Two bolted fuses and their live terminals need a guard against dropped tools. It fits an existing base, and 30,000 are needed a year. Datum: centre of the base's groove floor, x along the fuses, z up; mm.

- The groove is 85.2 x 72.6 outside (radii 3), 80.4 x 62.6 inside.
- Four ledges, centred at x ±23, reach in to y ±35.5 with undersides at z 0.3. Below each is an opening 10 long, out to y ±36.7.
- Notches through the groove's ends go down to z 0: 3.1 wide at y ±5.25, 3.9 wide at y ±30.35.
- Live studs end at z 27.
- Sleeved lugs, 18.5 across, leave both ends at y ±18, with tops at z 28.
- It must go on and off by hand with the cables connected, at 50 N or less.
- The fuses must stay visible.
- UL 94 V-0; top no higher than z 40.

Seeing the fuses and snapping by hand both point to clear polycarbonate, injection moulded in a polished tool.

The cables stay connected, so each exit is a U open at the rim: 23 wide, with its crown at 28.5, 0.5 over the sleeve. The cover is 34 high. Its 2.3 roof leaves 4.7 over the studs.

The rim is 84.6 x 70.6. Four tabs below it carry ramps and barbs that reach y ±36.5, 1 mm under the ledges. The long walls, 2.3 thick, bend to let them pass; ends and exit hoods are 1.8. The press-on force is still to be tested.

The barbs' holding faces lie in the plane of the rim. The mould parts there, so it needs no slides. A bead brings the hood walls to 2.5 at their mouths, which leaves 0.3 each side in the 3.1 notches. Walls have 1 degree of draft.

CAD program (CadQuery, mm):

```python
"""Cover."""

import math
import cadquery as cq

DRAFT, FINE_DRAFT, TAB_DRAFT = 1, 0.5, 10
PLAY = 0.3
ROW_PITCH = 36
BODY_W = 76
GROOVE_L = 85.2
COVER_L, COVER_W, COVER_H, COVER_T = GROOVE_L - 2 * PLAY, 70.6, 34, 1.8
SIDE_T = 2.3  # long walls and roof, which are the spring of the snap
COVER_R, ROOF_R, HOOD_R = 3, 2.4, 0.5
HOOD_W, HOOD_ARCH_Z, HOOD_SPAN = 26.6, 17.5, 96
BEAD_L, BEAD_H = 2, 0.7
RELIEF_X, RELIEF_L, RELIEF_H = 35, 7, 0.4
TAB_PITCH, TAB_L, TAB_H, TAB_TIP = 46, 9, 2.6, 1.9
BARB, BARB_LAND = 1.2, 0.5  # reaches 1 under its catch; a squeeze of about 17 N on the long walls frees it


def arches(width):
    """Two U-shaped tunnels along the fuse rows, as long as the cover over its hoods."""
    foot, spring = width / 2, width / 2 - HOOD_ARCH_Z * math.tan(math.radians(DRAFT))
    ends = cq.Workplane("XY").rect(HOOD_SPAN, BODY_W).extrude(COVER_H, taper=DRAFT)
    return (
        cq.Workplane("YZ", origin=(-HOOD_SPAN, ROW_PITCH / 2, 0))
        .moveTo(-spring, HOOD_ARCH_Z)
        .lineTo(-foot, 0)
        .lineTo(foot, 0)
        .lineTo(spring, HOOD_ARCH_Z)
        .tangentArcPoint((-spring, HOOD_ARCH_Z), relative=False)
        .close()
        .extrude(2 * HOOD_SPAN)
        .mirror("XZ", union=True)
        .intersect(ends)
    )


def cover_form(inset=0, side_inset=0):
    """The cover's box with its four cable hoods, outside or inside its wall."""
    width = HOOD_W - 2 * inset
    outline = (
        cq.Sketch()
        .rect(COVER_L - 2 * inset, COVER_W - 2 * side_inset)
        .vertices()
        .fillet(COVER_R - inset)
    )

    def at_hood_root(edge):
        """Edges where a hood meets the end wall, without those of the rim."""
        c = edge.Center()
        return (
            COVER_L / 2 - 2 * COVER_T < abs(c.x) < COVER_L / 2
            and 1 < abs(c.y) < (ROW_PITCH + width) / 2
            and c.z > COVER_T
        )

    return (
        cq.Workplane("XY")
        .placeSketch(outline)
        .extrude(COVER_H - side_inset, taper=DRAFT)
        .faces(">Z")
        .edges()
        .fillet(ROOF_R - inset)
        .union(arches(width))
        .edges()
        .filter(at_hood_root)
        .fillet(HOOD_R + inset)
    )


def cover_hollow():
    """The room inside the cover, and a shallow relief in its rim near each corner."""
    relief = (
        cq.Workplane("XY")
        .rarray(2 * RELIEF_X, 1, 2, 1)
        .rect(RELIEF_L, BODY_W)
        .extrude(RELIEF_H, taper=TAB_DRAFT)
    )
    return cover_form(COVER_T, SIDE_T).union(relief)


def cover_tabs():
    """Four tabs under the long rims, each with a ramp and an outward barb."""
    inner, barb = COVER_W / 2 - SIDE_T, COVER_W / 2 + BARB
    lean = TAB_H * math.tan(math.radians(DRAFT))
    end = TAB_L / 2 - TAB_H * math.tan(math.radians(TAB_DRAFT))
    sides = (
        cq.Workplane("XZ", origin=(0, BODY_W / 2, 0))
        .polyline([(-TAB_L / 2, 0), (-end, -TAB_H), (end, -TAB_H), (TAB_L / 2, 0)])
        .close()
        .extrude(BODY_W)
    )
    tab = (
        cq.Workplane("YZ", origin=(-TAB_L / 2, 0, 0))
        .polyline([(inner, 0), (inner + lean, -TAB_H), (inner + TAB_TIP, -TAB_H), (barb - lean, -BARB_LAND), (barb, 0)])
        .close()
        .extrude(TAB_L)
        .intersect(sides)
        .edges("<Z")
        .edges("|Y")
        .fillet(HOOD_R)
    )
    return (
        tab.translate((-TAB_PITCH / 2, 0, 0))
        .union(tab.translate((TAB_PITCH / 2, 0, 0)))
        .mirror("XZ", union=True)
    )


# A bead round the mouth of each cable hood
beads = (
    arches(HOOD_W + 2 * BEAD_H)
    .edges()
    .filter(lambda e: abs(e.Center().x) > COVER_L / 2 and e.Center().z > COVER_T)
    .fillet(HOOD_R)
    .cut(
        cq.Workplane("XY")
        .rect(HOOD_SPAN - 2 * BEAD_L, BODY_W)
        .extrude(COVER_H, taper=-FINE_DRAFT)
    )
)

cover = beads.union(cover_form()).cut(cover_hollow()).union(cover_tabs())

result = cover
```
